A small quadcopter's battery rattles unless something takes up the spread in its length. The cell lies flat in a tray, between a front wall and a catch 52.0 mm behind that wall. Cells measure 49.2 to 50.8 mm long, 30 mm wide and 6.5 mm thick, with edges rounded by 1 mm.

Design the piece that sits on the front wall, centred on the cell's end face, and keeps every cell against the catch. It must stay in place when the cell is pulled out, and must not catch on the cell's edges as the next one goes in. It sees vibration from the motors and a change of cell after each flight. We need 100,000 a year, fitted by hand.

The gap in front of the cell is 52.0 less its length, so it runs from 1.2 to 2.8 mm. A spring that covers this range at almost no force and no weight is a piece of foam.

I make it 4 mm thick, in soft open-cell polyurethane. At that full thickness it is squeezed by 30 % at the shortest cell, by half at the nominal 50 mm, and by 70 % at the longest, which so soft a foam allows at little force.

A 3 mm pad would touch the shortest cell by only 0.2 mm, which isn't enough to keep every cell against the catch. Foam strip commonly varies by 10 % in thickness, 0.3 mm on such a pad, and it stays a little flatter after a long cell, so a short one could rattle. A 4 mm strip that is 10 % thin is still squeezed by 0.8 mm at the shortest cell, which leaves room for that flattening too.

The face is 14 x 5 mm. On a 6.5 mm cell that leaves 0.75 mm above and below, so the foam bears mostly on the flat of the end face and can't fold over an edge. The corners are rounded by 1 mm, which gives a peeling edge no sharp point to start from.

It is cut from self-adhesive strip with a steel-rule die, a cheap tool for a plain outline, and pressed onto the wall.

The part in CadQuery (millimetres):

```python
"""Cell pad. At its free thickness: the cell squeezes it by half."""

import cadquery as cq

FOAM_W = 14.0
FOAM_H = 5.0
FOAM_T = 4.0  # soft open-cell polyurethane; a strip 10 % thin still presses on the shortest cell
FOAM_CORNER = 1.0

result = (
    cq.Workplane("XY")
    .rect(FOAM_W, FOAM_H)
    .extrude(FOAM_T)
    .edges("|Z")
    .fillet(FOAM_CORNER)
)
```
